The body of a 1500 W servo motor holds the stator, joins the two end shields and sheds the heat without a fan. The front end is the datum, and the shields stand 115 mm apart. The stator, 110.18 mm in diameter and 50 mm long, lies from 22 to 72 mm; its torque peaks at 19 N m. The front shield's spigot is 110 mm, the rear one's 107 mm, each with an O-ring of 1.5 mm cord. Four M6 tie screws pass lengthwise at 55.5 and 33 mm from the axis, each turned 90° from the last. On one side, M12 cable glands with 16 mm sealing rings sit at 88 mm (three, 22.5 mm apart) and at 106 mm (one). The front flange is 130 mm square. Dust and splashes; 300 a year.

The section is the same from end to end, so an extrusion in 6063 gives ribs, screw lands and gland wall at once. It is sawn, then bored from both ends.

The core is 120 mm round, with a 5 mm wall over the stator. Eight ribs bring it to 126 mm across, and four of them enclose the tie screws in 7 mm holes. Shallow grooves in the ribs add surface for cooling.

Shrinkage alone keeps the stator from turning. The bore is 110 mm, so the heated shell grips with 0.18 mm. Aluminium outgrows steel by about 0.13 mm on this diameter over 100 K, so some grip remains when hot. The bore steps down to 107 mm at 72 mm, which stops the stator in place.

Each mouth is widened by 1.15 mm in radius for 2 mm, to squeeze its O-ring against the shield. One side is filled out flat between its ribs, so the gland rings seal on a plane and the threads are at least 9.5 mm long. One outer gland's thread comes within 1 mm of a tie screw's hole, which is the section's thinnest place.

CAD program (build123d, mm):

```python
"""Motor shell. Its front end lies on z = 0, its rear end on z = -115; STACK_FRONT, PHASE_AT and BRAKE_LEAD_AT are measured back from the front shield's outer face, FRONT_T ahead of the shell."""

import math
from build123d import *

DOWN = (Align.CENTER, Align.CENTER, Align.MAX)
FRONT_T = 11
SHELL_L = 115
SHELL_W, SHELL_CORE, SHELL_RIB_IN, SHELL_RIB_OUT, NOTCH_R = 126, 120, 25, 40, 4.5
GROOVE, GROOVE_PITCH = 0.7, 2.4
TIE_X = 55.5
TIE_Y = 33
TIE_PORT = 7
STATOR_OD = 110
STACK_L = 50
STACK_FRONT = 33
SHELL_BORE = 107
CORD_DEPTH = 1.15
CORD_ROOM = 2
GLAND_D = 12
PHASE_AT, PHASE_PITCH, BRAKE_LEAD_AT = 99, 22.5, 117
SIDE_GLANDS = [(PHASE_PITCH, PHASE_AT), (0, PHASE_AT), (-PHASE_PITCH, PHASE_AT), (0, BRAKE_LEAD_AT)]


def pinwheel(x, y):
    return [(x, y), (-y, x), (-x, -y), (y, -x)]


TIES = pinwheel(TIE_X, TIE_Y)


def section(*corners):
    """Half the section of a round piece, from corners (radius, z); a third number is a chamfer, or a radius if it is negative."""
    with BuildSketch() as half:
        Polygon(*[corner[:2] for corner in corners], align=None)
        for r, z, size in (corner for corner in corners if len(corner) > 2):
            vertex = half.vertices().sort_by_distance((r, z, 0))[0]
            chamfer(vertex, size) if size > 0 else fillet(vertex, -size)
    return Plane.XZ * half.sketch


SHELL_SEAT = STACK_FRONT + STACK_L - FRONT_T  # the stator's shoulder, from the shell's front end
SHELL_INSIDE = [(STATOR_OD / 2 + CORD_DEPTH, 0, 0.3), (STATOR_OD / 2 + CORD_DEPTH, -CORD_ROOM), (STATOR_OD / 2, -CORD_ROOM, 0.3), (STATOR_OD / 2, -SHELL_SEAT), (SHELL_BORE / 2, -SHELL_SEAT),
                (SHELL_BORE / 2, CORD_ROOM - SHELL_L, 0.3), (SHELL_BORE / 2 + CORD_DEPTH, CORD_ROOM - SHELL_L), (SHELL_BORE / 2 + CORD_DEPTH, -SHELL_L, 0.3)]  # an O-ring lies in each mouth


def shell_outline():
    """The extruded section: a round core, eight grooved ribs, and a flat wall for the glands."""
    half, rib = SHELL_W / 2, SHELL_RIB_OUT - SHELL_RIB_IN
    with BuildSketch() as outline:
        Circle(SHELL_CORE / 2)
        with PolarLocations(0, 2, angular_range=180), GridLocations(0, SHELL_RIB_IN + SHELL_RIB_OUT, 1, 2):
            Rectangle(SHELL_W, rib)
        Rectangle(half, 2 * SHELL_RIB_OUT, align=(Align.MIN, Align.CENTER))
        fillet([v for v in outline.vertices() if max(abs(v.X), abs(v.Y)) > half - 0.1], 1.5)
        fillet([v for v in outline.vertices() if abs(math.hypot(v.X, v.Y) - SHELL_CORE / 2) < 0.01 and min(abs(v.X), abs(v.Y)) > 1], NOTCH_R)
        crests = [(half, side * (SHELL_RIB_OUT - GROOVE_PITCH * (k + 1.5))) for side in (1, -1) for k in range(4)]
        flanks = [(half - GROOVE_PITCH * (k + 1.5), side * SHELL_RIB_OUT) for side in (1, -1) for k in range(5)]
        with Locations(*[p for at in crests for p in pinwheel(*at)[1:]], *[p for at in flanks for p in pinwheel(*at)]):
            RegularPolygon(GROOVE, 4, mode=Mode.SUBTRACT)
    return outline.sketch


with BuildPart() as shell:
    revolve(section((SHELL_W, 0), *SHELL_INSIDE, (SHELL_W, -SHELL_L)), Axis.Z)
    extrude(shell_outline(), amount=SHELL_L + 1, both=True, mode=Mode.INTERSECT)
    with Locations(*TIES):
        Hole(TIE_PORT / 2, SHELL_L)
    with Locations(Plane.YZ.offset(SHELL_W / 2)), Locations(*[(y, FRONT_T - at) for y, at in SIDE_GLANDS]):
        Cylinder(GLAND_D / 2, SHELL_W / 4, align=DOWN, mode=Mode.SUBTRACT)

result = shell.part
```
